Two of these hold the axle of a track's front idler, one on each side of the wheel. Sizes are from the idler's axis.

1. A 20 mm steel bridge stands across behind the wheel. Its front face is 119 mm back, and it reaches 23 mm below the axis and 39 mm above.
2. The axle's ends are 29 mm either side of the wheel's middle, and a bolt clamps both arms against them. The bridge's ends are at 41 mm.
3. The bolt has a ground 17 mm shank that must carry the load without slip.
4. In front, the belt's guide horns sweep round at a radius of 74 mm.
5. A kerb pushes the wheel straight back with 30 kN, half on each arm.

We need 800 a year, and both arms' holes must line up.

Between axle and bridge the arm is a short strut, and a flat plate does that best. It is laser cut from 12 mm S355, which fills the space from the axle's end to the bridge's end exactly.

It is 46 mm high and 145 mm long, and its lower edge is flush with the bridge's. The nose ends 26 mm in front of the axis, so its corners stay within 35 mm, far inside the horns' sweep. They are rounded to 4 mm.

Behind the bolt hole the full 46 × 12 mm of steel takes the 15 kN, which is 27 MPa before any bending. The shank presses on the hole with 15,000 / (17 × 12) = 74 MPa.

Welding would shift a finished hole. So the 17 mm holes are reamed through both arms after welding, which lines them up and lets the bolt's shank fit closely. The program draws them finished: the laser cuts them at only 15 mm, and they are bored in line to 16.8 mm before the reamer.

CAD program (FreeCAD, mm):

```python
"""Fork arm."""

import FreeCAD as App
import Part
from FreeCAD import Vector

IDLER_X = 1404
PLATE_T, THICK_T = 12, 20
FIT_D = 17
ARM_T, ARM_H, ARM_NOSE = PLATE_T, 46, 26
HOUSING_X = 995
HOUSING_L = 230
SLIDE_BACK = 40
BRIDGE_X = HOUSING_X + HOUSING_L + SLIDE_BACK
ARM_L = IDLER_X - BRIDGE_X - THICK_T

arm = Part.makeBox(ARM_L + ARM_NOSE, ARM_H, ARM_T, Vector(-ARM_L, -ARM_H / 2, 0))
nose_edges = [
    e for e in arm.Edges
    if abs(e.CenterOfMass.x - ARM_NOSE) < 1e-4
    and abs(e.CenterOfMass.z - ARM_T / 2) < 1e-4
]
arm = arm.makeFillet(4, nose_edges)
arm = arm.cut(Part.makeCylinder(FIT_D / 2, ARM_T + 2, Vector(0, 0, -1)))

result = arm
Part.show(result)
```
